Background: two rotary switches at the back of a mobile robot, a battery switch and a brake release, are reached through a window in a sloping cover. They need a firm mount that stays on the robot when the cover comes off.

Requirements, with y measured backward from the robot's axis and z up from the deck's top face:
- Deck: 4 mm plate, with 4.5 mm holes at x = ±22, y = 215. M4 screws come up from below, and no spanner reaches the top.
- Cover: a cone round the robot's axis, 3 mm thick, leaning inward by 27.4 degrees. Its outer face is at y = 262 at deck level.
- Window: 70 mm wide, from z = 28 to 69.
- Switches: 22 mm type in 22.3 mm holes, square to the cover; their axes pass its outer face at x = ±18, z = 49. Bodies are 36 and 28 mm across and 34 mm deep.
- A hand may push with 50 N.
- Dry indoor air; 200 a year.

One bent sheet does this: a foot on the deck, and a face that leans with the cover. I use 2 mm galvanised steel, laser cut and bent once. It needs no paint behind the cover.

The face lies 6.5 mm under the cover's outside, so 3.5 mm stays free behind the cover's wall in the middle, and between 0.5 and 1 mm at the panel's edges, where the cover curves toward it, more tightly the higher it goes. At 76 mm wide it overlaps the window by 3 mm on each side, and it rises to z = 76, past the window's top, so no gap shows.

A 50 N push at the switches acts about 52 mm up the slope from the bend. That gives 50 x 52 / (76 x 2² / 6) = 51 MPa, well below yield.

The foot reaches forward to y = 205 and carries two M4 clinch nuts, because the screws come from below and nothing can hold a loose nut.

CAD program (build123d, mm):

```python
"""Switch panel."""

import math
from functools import cache
from build123d import *

UP = (Align.CENTER, Align.CENTER, Align.MIN)
CLINCH = {3: 4.2, 4: 5.4}  # holes for self-clinching nuts
BASE_R = 273
COLUMN_R = 218
FLARE_Z, FLARE_TOP = 244, 350
SLOT_Z = 265
SWITCH_Z = 314
SWITCH_X = 18
SWITCH_DEPTH = 6.5
SWITCH_PANEL, SWITCH_FOOT_Y, SWITCH_SCREWS = (76, 76), 205, ((-22, 215), (22, 215))
BUTTON_HOLE = 22.3
SHEET_T = 2


def turn(bearing):
    return Rot(0, 0, bearing)


def tan(degrees):
    return math.tan(math.radians(degrees))


FLARE_LEAN = math.degrees(math.atan((BASE_R - COLUMN_R) / (FLARE_TOP - FLARE_Z)))


def flare_r(z):
    return BASE_R - (z - FLARE_Z) * tan(FLARE_LEAN)


SWITCHES = [turn(180) * Pos(s * SWITCH_X, -flare_r(SWITCH_Z), SWITCH_Z) * Rot(90 - FLARE_LEAN, 0, 0) * Pos(0, 0, -SWITCH_DEPTH) for s in (1, -1)]


def rod(d, start, end, mode=Mode.ADD):
    """A cylinder along z of each current place."""
    with Locations((0, 0, start)):
        Cylinder(d / 2, end - start, align=UP, mode=mode)


def drilled(places, d, depth, above=0):
    """Holes that run against z of each place."""
    with Locations(*places):
        rod(d, -depth, above, Mode.SUBTRACT)


def inset(points, radii, by):
    """A line of corners and radii, moved to its left by a wall."""
    corners = [Vector(*p) for p in points]
    ways = [(b - a).normalized() for a, b in zip(corners, corners[1:])]
    normals = [Vector(-w.Y, w.X) for w in ways]
    shifts = [normals[0], *((m + n) / (1 + m.dot(n)) for m, n in zip(normals, normals[1:])), normals[-1]]
    turns = [math.copysign(1, a.cross(b).Z) for a, b in zip(ways, ways[1:])]
    return [c + s * by for c, s in zip(corners, shifts)], [r and r - t * by for r, t in zip(radii, turns)]


def folded(points, t, r=None):
    """The section of a bent sheet that lies to the left of a line; r is the inside radius."""
    ways = [Vector(*b) - Vector(*a) for a, b in zip(points, points[1:])]
    radii = [(r or t) + t * (a.cross(b).Z > 0) for a, b in zip(ways, ways[1:])]
    other, other_radii = inset(points, radii, t)
    with BuildSketch() as section:
        with BuildLine():
            FilletPolyline(*points, radius=radii)
            FilletPolyline(*other, radius=other_radii)
            Line(points[0], other[0])
            Line(points[-1], other[-1])
        make_face()
    return section.sketch


@cache
def make_switch_panel():
    corner, (width, height) = flare_r(SLOT_Z) - SWITCH_DEPTH / math.cos(math.radians(FLARE_LEAN)), SWITCH_PANEL
    with BuildPart() as part:
        with BuildSketch(Plane.YZ):
            add(folded(((SWITCH_FOOT_Y, 0), (corner, 0), (corner - height * tan(FLARE_LEAN), height)), SHEET_T))
        extrude(amount=width / 2, both=True)
        drilled([Pos(*p, SHEET_T) for p in SWITCH_SCREWS], CLINCH[4], SHEET_T)
        drilled([Pos(0, 0, -SLOT_Z) * at for at in SWITCHES], BUTTON_HOLE, 3, 1)
    return part.part


result = make_switch_panel()
```
